On the starboard side of a small boat's sensor mast, one tube links the rear foot to the shelf rail. Coordinates are x from the transom, y from the centreline to starboard and z from the keel.

The foot is an upright tube at (1,100, 833). Its axis ends at z 898, and it is bolted down at z 655. The rail's axis starts at (1,696, 250, 1,401) and runs forward, 3.5 degrees nose down. Both are stainless 316 tube, 42 x 2 mm. Two more tubes of that size will be notched and welded onto your piece, with their axes meeting its own at z 1,032 and 1,315.

The mast weighs 45 kg with its sensors. When the boat slams at 4 g, the foot takes 0.45 kN sideways and 0.54 kN up or down. Salt spray, no paint. Twelve a year.

The leg runs straight between the two given nodes, 973 mm apart. A bent tube could replace leg and foot, but it needs a bending tool and a jig for the twist. A saw cut needs neither, but the two cuts are turned from each other: seen from the rail's end, the short side there lies 58.9 degrees clockwise from the short side at the foot, or 21.6 mm round the tube. Both lines are scribed before sawing.

I take the neighbours' 42 x 2 mm tube in 316. With equal tubes cut on the halving angle, the two tubes of a joint show the same ellipse and the weld runs round without a gap. The foot joint turns 58.9 degrees, so each tube is cut at 29.5. At the rail it turns 54.6 degrees, and the cut is 27.3.

The bending at the foot's joint is 0.45 kN x 243 mm = 109 N m, which over 2,400 mm³ is 46 MPa. Further up it grows, because the leg also runs 596 mm forward, and the resultant of the sideways and upright forces lies 39 degrees off it. At z 1,032, where the lower of the two other tubes lands, it is 124 N m, or 52 MPa. If neither of those tubes helped, it would reach 414 N m at the rail, or 172 MPa. Annealed 316 yields at 205 MPa, so the leg holds even then.

The tube stays plain where the other two land, since they carry the notches. It is polished after welding, which suits bare stainless in spray.

CAD program (build123d, mm):

```python
"""Rear leg.

Drawn in its own coordinates: the origin is where its axis meets the foot's, z runs along the leg to the rail, and x points to the foot's side.
The nodes below are in the boat's coordinates, but with y to port, so starboard is negative.
"""

import math
from build123d import *

BOTTOM_T = 4.76
SHEER_Z = 650
MAST_D, MAST_WALL = 42, 2
MAST_TILT = 3.5
MAST_NODE = (2115, 0, 1375)
MAST_FOOT_Y = 833
MAST_FEET = (1100, 1838)
MAST_KNEES = (898, 915)
BRACE_Z = 1032
STRUT_FOOT_Z = 1315
SHELF_Y = 250
SHELF_X = (-420, 410)
PLATFORM_Y = 300
PLATFORM_Z = 230
PLATFORM_X = (-880, -660, -180)
STRUT_HEAD_X = -605
CROSS_TUBES = (-555, -305)
NOTCH_EAR = 6
NOTCH_D = 42.07  # a 1 21/32 inch cutter


def sin(degrees):
    return math.sin(math.radians(degrees))


def cos(degrees):
    return math.cos(math.radians(degrees))


def facet(point, normal, along=(1, 0, 0)):
    normal, along = Vector(normal).normalized(), Vector(along).normalized()
    if abs(normal.dot(along)) > 0.999:
        along = Vector(0, 1, 0)
    return Plane(origin=Vector(point), x_dir=along - normal * normal.dot(along), z_dir=normal)


def across(point):
    return Vector(point.X, -point.Y, point.Z)


def seen_from(axes, plane):
    return Plane(axes.location.inverse() * plane.location)


MAST = facet(MAST_NODE, (sin(MAST_TILT), 0, cos(MAST_TILT)))


def on_mast(x, y, z=0):
    return MAST.from_local_coords((x, y, z))


def at_height(a, b, z):
    return a + (b - a) * ((z - a.Z) / (b.Z - a.Z))


REAR_HEEL, FRONT_HEEL = (Vector(x, -MAST_FOOT_Y, SHEER_Z + BOTTOM_T) for x in MAST_FEET)
REAR_KNEE, FRONT_KNEE = (Vector(x, -MAST_FOOT_Y, z) for x, z in zip(MAST_FEET, MAST_KNEES))
REAR_HIP, FRONT_HIP, SHELF_END = (on_mast(x, -SHELF_Y) for x in (SHELF_X[0], 0, SHELF_X[1]))
TAIL_TIP = on_mast(PLATFORM_X[0], 0, PLATFORM_Z)
TAIL_ROOT, STRUT_HEAD, BROW_NODE = (on_mast(x, -PLATFORM_Y, PLATFORM_Z) for x in (PLATFORM_X[1], STRUT_HEAD_X, PLATFORM_X[2]))
REAR_LEG, FRONT_LEG = (REAR_KNEE, REAR_HIP), (FRONT_KNEE, FRONT_HIP)
RAIL, TOP_RAIL = (REAR_HIP, SHELF_END), (BROW_NODE, TAIL_ROOT)
PORT_RAIL, PORT_TOP_RAIL = (tuple(map(across, rail)) for rail in (RAIL, TOP_RAIL))
SHELF_TIE, TOP_TIE = on_mast(SHELF_X[0] + 70, -SHELF_Y), on_mast(CROSS_TUBES[0], -PLATFORM_Y, PLATFORM_Z)
TUBES = {
    "rear foot": (REAR_HEEL, REAR_KNEE, [], [REAR_HIP]),
    "front foot": (FRONT_HEEL, FRONT_KNEE, [], [FRONT_HIP]),
    "rear leg": (*REAR_LEG, [REAR_HEEL], [SHELF_END]),
    "front leg": (*FRONT_LEG, [FRONT_HEEL], [RAIL]),
    "brace": (at_height(*REAR_LEG, BRACE_Z), at_height(*FRONT_LEG, BRACE_Z), [REAR_LEG], [FRONT_LEG]),
    "rail": (*RAIL, [REAR_KNEE], [across(SHELF_END)]),
    "nose tube": (SHELF_END, across(SHELF_END), [REAR_HIP], [across(REAR_HIP)]),
    "shelf tie": (SHELF_TIE, across(SHELF_TIE), [RAIL], [PORT_RAIL]),
    "front strut": (FRONT_HIP, BROW_NODE, [RAIL, FRONT_LEG], [TAIL_ROOT]),
    "rear strut": (at_height(*REAR_LEG, STRUT_FOOT_Z), STRUT_HEAD, [REAR_LEG], [TOP_RAIL]),
    "top rail": (*TOP_RAIL, [FRONT_HIP], [TAIL_TIP]),
    "tail tube": (TAIL_ROOT, TAIL_TIP, [BROW_NODE], [across(TAIL_ROOT)]),
    "top tie": (TOP_TIE, across(TOP_TIE), [TOP_RAIL], [PORT_TOP_RAIL]),
}


def tube_axes(name):
    a, b, start, end = TUBES[name]
    mate = (start or end)[0]
    return facet(a, b - a, mate[1] - mate[0] if isinstance(mate, tuple) else mate - (a if start else b))


def tube_cuts(name):
    """In the tube's own coordinates: the two saw cuts, facing outward, and the axes of its notches."""
    own = tube_axes(name)
    a, b, start, end = TUBES[name]
    saws, notches = [], []
    for node, out, cuts in ((a, -own.z_dir, start), (b, own.z_dir, end)):
        normal, point = out, node
        if cuts and isinstance(cuts[0], tuple):
            runs = [(q - p).normalized() for p, q in cuts]
            normal = (out - runs[0] * out.dot(runs[0])).normalized()
            point = node - normal * NOTCH_EAR
            notches += [facet(node, run) for run in runs]
        elif cuts:
            normal = out + (cuts[0] - node).normalized()
        saws.append(facet(point, normal))
    return [[seen_from(own, plane) for plane in planes] for planes in (saws, notches)]


name = "rear leg"

saws, notches = tube_cuts(name)
with BuildPart() as tube:
    with BuildSketch(Plane.XY.offset(-2 * MAST_D)):
        Circle(MAST_D / 2)
        Circle(MAST_D / 2 - MAST_WALL, mode=Mode.SUBTRACT)
    extrude(amount=saws[1].origin.Z + 4 * MAST_D)
    for saw in saws:
        split(bisect_by=saw, keep=Keep.BOTTOM)
    for notch in notches:
        with Locations(notch):
            Cylinder(NOTCH_D / 2, 4 * MAST_D, mode=Mode.SUBTRACT)

result = tube.part
```
